One side of a welding cell's floor frame is still open: 601 mm along its outer face, from the front corner (the datum) to the rear one. The member that closes it is welded to 60 mm square tubes at both ends, at inside angles of 122° in front and 148° behind, and a third such tube butts square against its inner face, centred 544 mm from the datum; all tops and undersides are level. Under its middle line, 271 mm from the datum, a welded pad holds an M16 levelling stud that can rise 43 mm above the member's underside and brings up to 2 kN when a neighbouring foot is off the floor; the frame is painted and stands indoors, and 40 are needed a year.

Square tube of the neighbours' 60 mm size lets every corner meet face to face, so I saw this rail from S235 tube with 4 mm walls. Each mitre halves its corner: 58° of turn gives a 29° cut in front, and 32° gives 16° behind. The outer face is then 601 mm long and the inner one 551 mm.

The foot pushes up between the front corner and the cross tube. 2,000 N × 271 × 273 / 544 mm gives 272 N m, and with the hole in the lower wall that is about 23 MPa.

The welds shut the tube, so it needs a vent. One 18 mm hole in the underside, over the foot, does both jobs: it lets the M16 stud rise inside and lets the air out during welding.

CAD program (FreeCAD, mm):

```python
"""End rail. x runs to the rear along the tube's middle line from the front mitre, and z = 0 is at mid-height.
The datum, the front corner of the outer face, lies at x = -16.6, y = -30."""

import math
import FreeCAD as App
import Part
from FreeCAD import Vector

TUBE, DEEP_TUBE, TUBE_WALL = 60, 80, 4
SPLAY = 32
TABLE_START, TABLE_LENGTH = 160, 1140
CLEARANCE = {3: 3.4, 4: 4.5, 5: 5.5, 6: 6.6, 8: 9, 10: 11, 12: 13.5, 16: 18}
SIDE_Y = 1290
OUTER_CORNER_Y = (TABLE_START + TABLE_LENGTH) * math.sin(math.radians(SPLAY))
TUBE_CORNER = 6
FOOT_Y = 960

START_MITRE, END_MITRE = (90 - SPLAY) / 2, -SPLAY / 2
start, end = (TUBE * math.tan(math.radians(mitre)) for mitre in (START_MITRE, END_MITRE))
first_y = OUTER_CORNER_Y + start / 2  # the mitres' crossings with the tube's middle line
last_y = SIDE_Y + end / 2
length = last_y - first_y


def rounded_bar(width, r):
    """A square bar along x with rounded long edges, overlong for the mitres."""
    bar = Part.makeBox(length + 2 * TUBE, width, width, Vector(-TUBE, -width / 2, -width / 2))
    return bar.makeFillet(r, [e for e in bar.Edges if e.Length > length])


piece = rounded_bar(TUBE, TUBE_CORNER).cut(rounded_bar(TUBE - 2 * TUBE_WALL, TUBE_CORNER - TUBE_WALL))

outline = [(-start, -TUBE), (length - end, -TUBE), (length + end, TUBE), (start, TUBE)]
points = [Vector(x, y, -DEEP_TUBE) for x, y in outline]
mitred = Part.Face(Part.makePolygon(points + points[:1])).extrude(Vector(0, 0, 2 * DEEP_TUBE))
piece = piece.common(mitred)

# Each tube is shut by its welds, so it has a vent; over a foot this lets the stud in
vent = Part.makeCylinder(CLEARANCE[16] / 2, TUBE_WALL + 2, Vector(FOOT_Y - first_y, 0, -TUBE / 2 - 1))
piece = piece.cut(vent)

result = piece
Part.show(result)
```
